A conveyor belt 500 mm wide slides at 0.4 m/s over a flat support, carrying up to 100 N of paper offcuts in dry, dusty air; this part is that support. Taking its sliding surface as datum, it spans the 774 mm between two cross members, each with three M5 threads at mid-width and 200 mm to either side, 22 mm below the surface. The frame's sides are 520 mm apart, and the returning belt runs 50 mm below. Three stiffening ribs, 25 mm deep, will be spot-welded underneath. The yearly need is 150.

The surface must stay smooth without paint or grease, since the belt rubs on it all day. Bare stainless 304 does that, and 1.2 mm sheet is easy to spot-weld to the ribs. At 150 a year it is laser-cut and folded.

It is a shallow pan, 774 × 500 mm, with a 36 mm flange on all four sides. The long flanges make it a beam: 100 N in the middle gives 100 × 774 / 4 = 19,350 N·mm, and the two flanges alone, at about 518 mm³, see 37 MPa. They end 14 mm above the returning belt.

The end flanges lie against the cross members and have three 5.5 mm holes each. All bends have an inside radius of 1.2 mm, so the belt meets a 2.4 mm round at each end instead of a cut edge. The flanges stop 4.8 mm short of the corners, which lets all four fold without touching and needs no welding.

CAD program (build123d, mm):

```python
"""Flat bed."""

from math import cos, radians, sin, tan
from build123d import *

CLEAR = {3: 3.4, 4: 4.5, 5: 5.5, 6: 6.6, 8: 9}
SHEET = 1.5  # walls, side covers and tail guards; every inside bend radius is one thickness
LIGHT_SHEET = 1.2  # beds, and the two nip guards of the incline
BELT_W = 500
BELT_T = 2
MEMBER_X = (40, 830)
MEMBER_W = 16
RAIL_H = 48
MEMBER_DROP = RAIL_H / 2
FLAT_BED_FLANGE = 36
BED_SCREW_Y = (-200, 0, 200)


def setback(angle, t=SHEET, r=SHEET):
    """From the outside corner of a fold to where its radius starts."""
    return (r + t) * tan(radians(angle / 2))


def wall_face(y, z, heading):
    """The outside face of a flange that runs along x and starts at the corner y, z."""
    return Plane((0, y, z), (1, 0, 0), (0, -sin(radians(heading)), cos(radians(heading))))


def flange(face, outline, t=SHEET):
    with BuildSketch(face) as blank:
        Polygon(*outline, align=None)
    extrude(blank.sketch, t, dir=face.z_dir)


def fold(face, at, ends, angle, t=SHEET, r=SHEET):
    """The bend that carries on from a flange's edge."""
    edge = Plane(face.from_local_coords((sum(ends) / 2, at, t / 2)), face.x_dir, face.y_dir)
    with BuildSketch(edge) as section:
        Rectangle(ends[1] - ends[0], t)
    revolve(section.sketch, Axis(face.from_local_coords((0, at, r + t)), face.x_dir), angle)


def drill(face, points, d, depth=SHEET):
    """Holes from a plane along its normal, or against it if the depth is negative."""
    with BuildSketch(face) as holes:
        with Locations(*points):
            Circle(d / 2)
    extrude(holes.sketch, depth, dir=face.z_dir, mode=Mode.SUBTRACT)


HANGING = (Align.CENTER, Align.CENTER, Align.MAX)
members = MEMBER_X
depth = FLAT_BED_FLANGE
t = LIGHT_SHEET

length, back = members[1] - members[0] - MEMBER_W, setback(90, t, t)
with BuildPart() as bed:
    Box(length - 2 * back, BELT_W - 2 * back, t, align=HANGING)
    for turn, reach, width in ((0, BELT_W, length), (90, length, BELT_W), (180, BELT_W, length), (270, length, BELT_W)):
        half = width / 2 - 2 * back
        top = Plane(Rot(Z=turn) * wall_face(0, 0, 180).location)
        skirt = Plane(Rot(Z=turn) * wall_face(-reach / 2, 0, 270).location)
        fold(top, reach / 2 - back, (-half, half), 90, t, t)
        flange(skirt, [(-half, back), (half, back), (half, depth), (-half, depth)], t)
        if turn % 180:
            drill(skirt, [(y, MEMBER_DROP - BELT_T) for y in BED_SCREW_Y], CLEAR[5], t)

result = bed.part
```
